Sixty times a year, a hydraulic tank needs a bolting flange for its removable lid. It is welded on a rectangular neck of 3 mm sheet, 130 × 352 mm outside. From the neck's centre, the lid's M8 screws stand at 52 mm fore and aft, and at 54 and 163 mm to each side; they reach 9.3 mm below the 1.7 mm compressed gasket.

A return filter of 70 mm diameter passes through, 92 mm to the right of the centre, and a filler of 40 mm, 92 mm to the left and 6 mm aft. A hand must get in for cleaning. Inside pressure is 0.1 bar, and the gasket must stay tight under hammering.

The flange has to give the gasket a flat rim and the screws enough thread, yet leave the tank open. I cut it by laser from 8 mm S355 to the neck's outline, 130 × 352 mm, and tap its eight M8 holes while it is loose and easy to handle.

The opening is 86 × 308 mm with 15 mm corners. It leaves 8 mm beside the filter and lets a hand in. The rim is 22 mm wide; the screws sit in it with 5 mm of steel to the opening.

Eight millimetres give one diameter of thread. The screws come out below, inside the neck, so the holes are open to the oil and the screws need sealing washers under their heads. The load itself is small: 0.01 MPa × 130 × 352 mm = 460 N over eight screws. Their spacing of about 109 mm is there to press the gasket evenly.

CAD program (build123d, mm):

```python
"""Dome flange."""

from build123d import *

TANK_PLATE_T = 8
DOME = (130, 352, 77)
DOME_RIM = 22
TANK_LID_SCREWS = [(x, y) for x in (-52, 52) for y in (-163, -54, 54, 163)]


def holes(points, d):
    with Locations(*points):
        Circle(d / 2, mode=Mode.SUBTRACT)


def window(centre, w, h, radius):
    with Locations(centre):
        RectangleRounded(w, h, radius, mode=Mode.SUBTRACT)


t = TANK_PLATE_T
hole = 8
open_middle = True

with BuildPart() as part:
    with BuildSketch():
        RectangleRounded(*DOME[:2], 1)
        holes(TANK_LID_SCREWS, hole)
        if open_middle:
            window((0, 0), DOME[0] - 2 * DOME_RIM, DOME[1] - 2 * DOME_RIM, 15)
    extrude(amount=t)

result = part.part
```
